Both blades of a model helicopter hang on one shaft through the rotor hub, and each turns on it to change its pitch.

Requirements, measured from the shaft's middle:
- Two O-rings of 3 mm bore carry it in the hub, 8.25 mm either side.
- On each side sit two ball bearings, 3 x 6 x 2.5 mm, from 10 to 12.5 and from 17 to 19.5 mm, with a loose sleeve between them.
- The outer bearing's inner ring must be held against the blade's pull. Whatever holds it must stay within 22 mm of the middle, and come off for repair.
- Each blade pulls outward with 73 N at overspeed. In a hard pull-out it also lifts with 3.5 N, 195 mm out.
- It must not rust in damp air.
- Quantity: 30,000 a year.

Bending governs this shaft. A lift of 3.5 N acts 187 mm outside the O-ring, which makes 654 N mm. On a solid 3 mm section that is 247 MPa, and the pull adds about 10 MPa. I ignore the relief from the blades' own pull. Soft C45 would leave little margin. Hardened C45 would be strong enough, but it is not stainless, and a film of oil only delays rust until it is wiped or flung off. So the shaft is of 17-4PH stainless, turned and tapped as supplied, aged at 480 °C to about 42 HRC and then ground to its bearing size. Its yield strength, over 1100 MPa, is ample for the 257 MPa here.

It stays a plain cylinder, since a shoulder or groove would weaken it where it bends. The bearings and sleeve slide on from the ends.

The length is 39 mm, so that each end lies flush with its outer bearing. An M2 thread 6 mm deep in each end takes a screw whose head holds the inner ring. The tapping hole ends 12 mm from the middle, just outside the inner bearing's centre at 11.25 mm, so the section under the greatest bending stays solid.

The part in build123d (millimetres):

```python
"""Spindle. Feathering spindle, tapped M2 at both ends. 17-4PH stainless, aged to about 42 HRC, then ground."""

from build123d import *

CUT = Mode.SUBTRACT
SIDES = (1, -1)
SPINDLE_D, SPINDLE_HALF, SPINDLE_TAP = 3, 19.5, 6


def rod(d, start, end, mode=Mode.ADD, end_d=None):
    """A round or slightly conical bar, or a hole, between two points."""
    way = Vector(end) - Vector(start)
    with Locations(Plane(start, z_dir=way)):
        if end_d:
            Cone(d / 2, end_d / 2, way.length, align=(Align.CENTER, Align.CENTER, Align.MIN), mode=mode)
        else:
            Cylinder(d / 2, way.length, align=(Align.CENTER, Align.CENTER, Align.MIN), mode=mode)


def outline(points, plane=Plane.XY, corner=0):
    """A closed polygon on a plane, with rounded corners if asked."""
    turn = sum(a[0] * b[1] - a[1] * b[0] for a, b in zip(points, [*points[1:], points[0]]))
    with BuildSketch() as sketch:
        Polygon(*(points if turn > 0 else points[::-1]), align=None)
        if corner:
            fillet(sketch.vertices(), corner)
    return plane * sketch.sketch


def turned(points, mode=Mode.ADD, plane=Plane.XY):
    """Revolves points (radius, height) about the plane's normal."""
    revolve(outline(points, Plane(plane.origin, plane.x_dir, -plane.y_dir)), Axis(plane.origin, plane.z_dir), mode=mode)


def shaft(d, start, end, edge=0.3):
    r = d / 2
    return [(0, start), (r - edge, start), (r, start + edge), (r, end - edge), (r - edge, end), (0, end)]


with BuildPart() as part:
    turned(shaft(SPINDLE_D, -SPINDLE_HALF, SPINDLE_HALF, 0.15))
    for side in SIDES:
        rod(2, (0, 0, side * (SPINDLE_HALF - SPINDLE_TAP)), (0, 0, side * SPINDLE_HALF), CUT)
        rod(1.6, (0, 0, side * (SPINDLE_HALF - SPINDLE_TAP - 1.5)), (0, 0, side * SPINDLE_HALF), CUT)

result = part.part
```
